Design the drive sprocket for a rubber track on a tabletop model. Forty are needed a year.

All positions run along its axis from the outer face of the outer bearing, positive away from the hull.
- Two ball bearings, bore 8, inner ring 10.6 outside; the pair's end faces are at 0 and −12.7.
- Gearmotor: 3 mm shaft, 2.5 over its flat, tip at −7.1, flat from −16.1. The motor's boss ends at −16.3.
- Belt centred at 6.9. Pitch 9.93 at the middle of its 1.5 thick band, which gives 0.1 on the wheels. Inner teeth are 7 wide, 3 high, 4 at the root and 2 at the tip.
- A cover plate at 12.9.

It turns at 60 rpm with 45 N mm, at most 80, under a belt pull of 10 N. The bearings, not the motor, must carry that pull and locate the sprocket both ways.

Eight teeth at 9.93 mm put the middle of the band at about 12.65 mm radius. Less half the band, plus the 0.1 it gives, that makes a 24 mm disc. It is 12 wide, with eight flared pockets 3.7 deep and 8 wide between two cheeks, which also guide the belt. It ends at 12.4, clear of the cover.

The hub is 7.95 across and runs through both bearings. A 10.6 mm shoulder bears on the inner ring of the outer bearing, and a clip in a 6 mm groove holds behind the other bearing.

The flatted bore takes 8 mm of the shaft. At 80 N mm, half the flat, 7.2 mm long past the lead-in, presses with about 18 MPa, which resin stands. Resin printing makes the flat and the pockets in one go, so nothing is broached. The hub prints upward, free of support marks, and a 3.5 mm bore beyond the flat lets the resin drain.

The model, in build123d:

```python
"""Sprocket. z = 0 is the shoulder that bears on the inner ring. Each pocket takes one of the belt's teeth, and its cheeks guide it."""

from build123d import *

UP = (Align.CENTER, Align.CENTER, Align.MIN)
DOWN = (Align.CENTER, Align.CENTER, Align.MAX)
LEAD = 0.4  # lead-in chamfer
TRACK_Y = 69
WHEEL_GAP = 8
SPROCKET_D, SPROCKET_TEETH, SPROCKET_W, POCKET_R, POCKET_DEPTH, POCKET_FLARE = 24, 8, 12, 1.4, 3.7, 18
FRAME_Y = 61
SHAFT_D = 3
SHAFT_FLAT = 2.5
SLIP = 0.1
BEARING_BORE = 8
INNER_RING_D = 10.6
BEARING_FLANGE = (18, 1.1)
SEAT_L = 10.5
BEARING_Y, SHOULDER_Y = FRAME_Y - SEAT_L - BEARING_FLANGE[1], FRAME_Y + BEARING_FLANGE[1]  # the faces of the pair
HUB_Y, SPROCKET_Y, DRIVE_L, SPROCKET_BORE = 47, 62.5, 8.5, 3.5
CLIP_GROOVE = 6
CLIP_T = 0.7
CLIP_Y = BEARING_Y - SLIP


def peg(places, d, length):
    """Pegs with a chamfered tip, along -z of each place."""
    with Locations(*places):
        Cylinder(d / 2, length - LEAD, align=DOWN)
        with Locations((0, 0, -length)):
            Cone(d / 2 - LEAD, d / 2, LEAD, align=UP)


def flatted_bore():
    """The N20's shaft slides in and drives by its flat."""
    with BuildSketch() as bore:
        Circle((SHAFT_D + SLIP) / 2)
        with Locations((0, SHAFT_FLAT + (SLIP - SHAFT_D) / 2)):
            Rectangle(SHAFT_D, SHAFT_D, align=(Align.CENTER, Align.MIN), mode=Mode.SUBTRACT)
    return bore.sketch


start, hub = SPROCKET_Y - SHOULDER_Y, SHOULDER_Y - HUB_Y
centre = Vector(SPROCKET_D / 2 - POCKET_DEPTH + POCKET_R, 0)
foot = centre + Vector(0, POCKET_R).rotate(Axis.Z, POCKET_FLARE)
mouth = foot + Vector(POCKET_DEPTH, 0).rotate(Axis.Z, POCKET_FLARE)
with BuildSketch() as gap:
    with Locations(centre):
        Circle(POCKET_R)
    Polygon((foot.X, -foot.Y), (mouth.X, -mouth.Y), (mouth.X, mouth.Y), (foot.X, foot.Y), align=None)
with BuildPart() as sprocket:
    with Locations((0, 0, start)):
        Cylinder(SPROCKET_D / 2, SPROCKET_W, align=UP)
    chamfer(sprocket.edges().filter_by(GeomType.CIRCLE), LEAD)
    with BuildSketch(Plane.XY.offset(TRACK_Y - SHOULDER_Y)):
        with PolarLocations(0, SPROCKET_TEETH):
            add(gap.sketch)
    extrude(amount=WHEEL_GAP / 2, both=True, mode=Mode.SUBTRACT)
    Cylinder(INNER_RING_D / 2, start, align=UP)
    peg([Location()], BEARING_BORE - SLIP / 2, hub)
    with BuildSketch(Plane.XY.offset(CLIP_Y - SHOULDER_Y)):  # DIN 6799 groove
        Circle(BEARING_BORE)
        Circle(CLIP_GROOVE / 2, mode=Mode.SUBTRACT)
    extrude(amount=-CLIP_T - SLIP / 2, mode=Mode.SUBTRACT)
    with BuildSketch(Plane.XY.offset(-hub)):
        add(flatted_bore())
    extrude(amount=DRIVE_L, mode=Mode.SUBTRACT)
    with Locations((0, 0, DRIVE_L - hub)):  # drains the resin
        Cylinder(SPROCKET_BORE / 2, hub + SPROCKET_W, align=UP, mode=Mode.SUBTRACT)
    with Locations((0, 0, -hub)):
        Cone(SHAFT_D / 2 + LEAD, 0, SHAFT_D / 2 + LEAD, align=UP, mode=Mode.SUBTRACT)

result = sprocket.part
```
